Held folded by this slider, a robot toy stays a car until its bumper is struck. Positions are in the standing torso, mm: y rearward from the rear axle, z above the road.

- Channel: 8.8 wide, y −38.7 to −35.1, from z 48.4 up to the torso's top at z 78, where it is open. The slider has room to move 3 down, which releases.
- Catch: a post 4.4 wide that enters from the front. Its lip spans z 54.8 to 59.1 and y −36.8 to −35.1, points down, and has a sloped tip. It pulls forward with 1.5 N.
- On closing, the catch must push the slider aside. After release, the slider must not catch again.
- Spring: 3 diameter, 8 long, 0.2 to 0.5 N upward. It stands on a torso rib, 2.6 wide, z 63.4 to 64.8.
- Trigger: pushes down from z 83.3 at y −34.5, by 2.8.
- Dry, thousands of cycles; 300,000 a year.

With only 0.2 N to return it, the slider must move easily without grease. I mould it in acetal, 8.4 wide and 3.4 thick, which leaves 0.2 at each side.

The catch passes through a window 5.2 wide. At the window's lower edge stands a hook whose rear face is at y −37.05. It overlaps the lip by 0.9, and the trigger moves the slider by more than 2.5 mm, which frees it with plenty left. The hook's front is sloped, so the lip's tip pushes the slider down on closing.

The window's upper edge is a wedge. As the slider goes down, the wedge pushes the post out by about 0.7 mm at the trigger's full travel, far enough that the hook can no longer catch the lip.

A slot 3.4 wide holds the spring. The slot's lower end meets the torso's rib and is the upper stop.

The head reaches back over the torso's top to y −32.4, under the trigger. Its underside is at z 81.1, so it stays 0.1 clear after 3 mm of travel.

CAD program (CadQuery, mm):

```python
"""Latch."""

import cadquery as cq

PLAY = 0.2  # in a running fit
COIL_D = 3
COIL_FITTED = 8
SEAT_L = 1.4
POST_W = 4.4
LATCH_W = 8.4
LATCH_Y, LATCH_Z = (-38.6, -35.2), 51.4
LATCH_SIDE = [(LATCH_Y[0], LATCH_Z), (LATCH_Y[1], LATCH_Z), (LATCH_Y[1], 81.1), (-32.4, 81.1), (-32.4, 82.1), (-37.5, 84.5), (LATCH_Y[0], 84.5)]
LATCH_HOOK = [(-39, 54.4), (-38.6, 54.4), (-37.4, 55.7), (-37.05, 55.7), (-37.05, 54.4), (-34, 54.4)]  # it overlaps the lip by 0.9, and passes it by 0.25 when the toy is pressed fully shut
LATCH_WEDGE = [(-34, 59.6), (-35.6, 59.6), (-37, 62.4), (-39, 62.4)]  # lifts the torso off the catch, so that the hook cannot drop in again
LATCH_SEAT_Z = 63.4

# The sides narrow toward +y
drafted = (
    cq.Workplane("ZX", origin=(0, LATCH_Y[0], 65))
    .rect(50, LATCH_W)
    .extrude(-30 - LATCH_Y[0], taper=0.6)
)
catch = (
    cq.Workplane("YZ")
    .polyline(LATCH_HOOK + LATCH_WEDGE)
    .close()
    .extrude(POST_W / 2 + 0.4, both=True)
)
seat = (
    cq.Workplane("XY", origin=(0, -35, LATCH_SEAT_Z))
    .box(COIL_D + 2 * PLAY, 10, SEAT_L + COIL_FITTED, centered=(True, True, False))
)

latch = (
    cq.Workplane("YZ")
    .polyline(LATCH_SIDE)
    .close()
    .extrude(5, both=True)
    .intersect(drafted)
    .cut(catch)
    .cut(seat)
)

result = latch
```
